This is one of the side windows of a small outdoor vehicle's cab, mounted on the outside of a 1.2 mm steel wall.

With the opening's lower rear corner as datum, x forward and z up, the opening's corners are (0, 0), (41.5, -7), (38, 23.5) and (0, 25.5) mm. The wall has M2 threads at (-2.3, 14) and (42.1, 9). A 0.6 mm steel frame lies over the pane and clamps it with M2 × 3 screws. The next window's edge lies at x -5.9 beside the rear screw, and the cab's front edge at about x 49. The pane must be clear, keep out splashes and survive handling. 200 a year.

Clear acrylic sheet, 1 mm thick, is stiff enough for a window of 42 × 32 mm. With the 0.6 mm frame it uses 1.6 mm of the 3 mm screw, and the rest fills the thread in the wall.

The pane follows the opening and overlaps it by 2.8 mm all round, with corners of 2.5 mm radius. The frame has that rim to press on, and splashes have a lap to cross.

The screws stand partly outside this rim, so a round ear of 4.6 mm surrounds each 2.3 mm hole. The rear ear ends at x -4.6, 1.3 mm short of the next window.

Laser cutting leaves a clean edge and needs no tool. The protective film stays on until assembly.

The model, in CadQuery:

```python
"""Right front pane. x forward, y left, z up, from the vehicle's origin: the opening's lower rear corner is at x 142, z 190, and the wall's outer face at y -16.5."""

import cadquery as cq

PANE_T = 1
CLEAR = {1.6: 1.9, 2: 2.3, 2.5: 2.9, 3: 3.4}
CAB_RIGHT = -16.5
opening = [(142, 190), (183.5, 183), (180, 213.5), (142, 215.5)]
screws = [(139.7, 204), (184.1, 199)]
WINDOW_RIM = 2.8

plane = cq.Workplane("XZ", origin=(0, CAB_RIGHT, 0))

layer = (
    plane.polyline(opening).close()
    .offset2D(WINDOW_RIM, "intersection")
    .extrude(PANE_T)
    .edges("|Y").fillet(2.5)
)
layer = layer.union(plane.pushPoints(screws).circle(4.6 / 2).extrude(PANE_T))
layer = layer.cut(plane.pushPoints(screws).circle(CLEAR[2] / 2).extrude(PANE_T))

result = layer
```
